Spindle for an idle pulley of the belt that turns a coil winder's ring. The pulley overhangs in front of the head plate, and the spindle turns with it at 4,800 rpm, all day.

Distances in mm, forward from the plate's front face:

- Bearing 6000 (10 x 26 x 8) from 4 to 12; its inner ring is 15.1 across. Bearing 698 (8 x 19 x 6) from -20 to -14. Both are put on from the rear, and their outer rings stand still in a housing that ends at 12.
- A retaining clip, DIN 6799 size 6, holds the rear bearing from behind.
- The pulley has a bore of 8. Its hub begins at 13 and its teeth end at 37. An M3 set screw at 27 must hold it without burring its seat.
- Two belt spans of 80 N pull the same way: 160 N at 27.

Three go into each machine, 450 a year.

The load stands still while the spindle turns, so every revolution bends it both ways. The worst place is where the 8 mm seat leaves the collar: 160 N × 14 mm on a section modulus of 50 mm³ gives 45 MPa, which C45 carries without hardening.

It is turned on centres, and journals and seats are ground in one holding so that they run true to each other. Because the inner rings turn, both journals are 0.005 over the bearings' bores for a light press. Between them the shaft is 9.6, so the front bearing slides freely until it reaches its seat, and the step down to 8 stops the rear one.

A collar 13 across and 1 thick parts the front bearing from the pulley's hub. It touches only the inner ring.

The pulley's seat is 7.98, an easy fit in the 8 bore. The set screw lands on a flat 6 long, so any burr stays below the seat and the pulley still comes off.

The part in CadQuery (millimetres):

```python
"""Pulley spindle."""

import cadquery as cq

B698_BORE, B698_WIDE = 8, 6  # ISO 15
B6000_BORE, B6000_WIDE = 10, 8
CLIPS = {3.2: (7, 0.6), 5: (11, 0.7), 6: (12, 0.7), 8: (16, 1)}  # DIN 6799, by groove: outside, thickness
CLIP_END = 3  # a shaft's length past the face that its clip bears on
RING_W = 27
CARTRIDGE_W = (-20, 12)
NOSE_W, FRONT_BEARING_W = CARTRIDGE_W[1], CARTRIDGE_W[1] - B6000_WIDE  # every housing carries a 6000 close behind its overhung wheel
SHAFT_D, SHAFT_FLAT, FLAT_L, COLLAR_D, COLLAR_W = 8, 3.5, 6, 13, NOSE_W + 1  # flats and collars
JOURNAL_FIT = 0.005
JOURNAL_D, MAIN_JOURNAL_D, WAIST_D, SLIP_D = B698_BORE + JOURNAL_FIT, B6000_BORE + JOURNAL_FIT, B6000_BORE - 0.4, SHAFT_D - 0.02
BELT_W = RING_W
PULLEY_W = (RING_W - 10, RING_W + 10)
PULLEY_SCREW_W = BELT_W

rear, front = CARTRIDGE_W[0] - CLIP_END, PULLEY_W[1]
edge = 0.4  # the chamfer of both ends
groove = 6
below = CARTRIDGE_W[0]
wide = CLIPS[groove][1] + 0.05

# Closed profile of (diameter, z)
profile = [
    (0, rear),
    (SLIP_D - 2 * edge, rear),
    (SLIP_D, rear + edge),
    # For a DIN 6799 clip under a bearing's face
    (SLIP_D, below - wide),
    (groove, below - wide),
    (groove, below),
    (JOURNAL_D, below),
    (JOURNAL_D, CARTRIDGE_W[0] + B698_WIDE),
    (WAIST_D, CARTRIDGE_W[0] + B698_WIDE),
    (WAIST_D, FRONT_BEARING_W),
    (MAIN_JOURNAL_D, FRONT_BEARING_W),
    (MAIN_JOURNAL_D, NOSE_W),
    (COLLAR_D, NOSE_W),
    (COLLAR_D, COLLAR_W),
    (SLIP_D, COLLAR_W),
    (SLIP_D, front - edge),
    (SLIP_D - 2 * edge, front),
    (0, front),
]
spindle = (
    cq.Workplane("XZ")
    .polyline([(d / 2, z) for d, z in profile])
    .close()
    .revolve(360, (0, 0, 0), (0, 1, 0))
)

# Flat for the set screw, on the +x side
flat = (
    cq.Workplane("XY")
    .box(6 - SHAFT_FLAT, 12, FLAT_L, centered=(False, True, True))
    .translate((SHAFT_FLAT, 0, PULLEY_SCREW_W))
)

result = spindle.cut(flat)
```
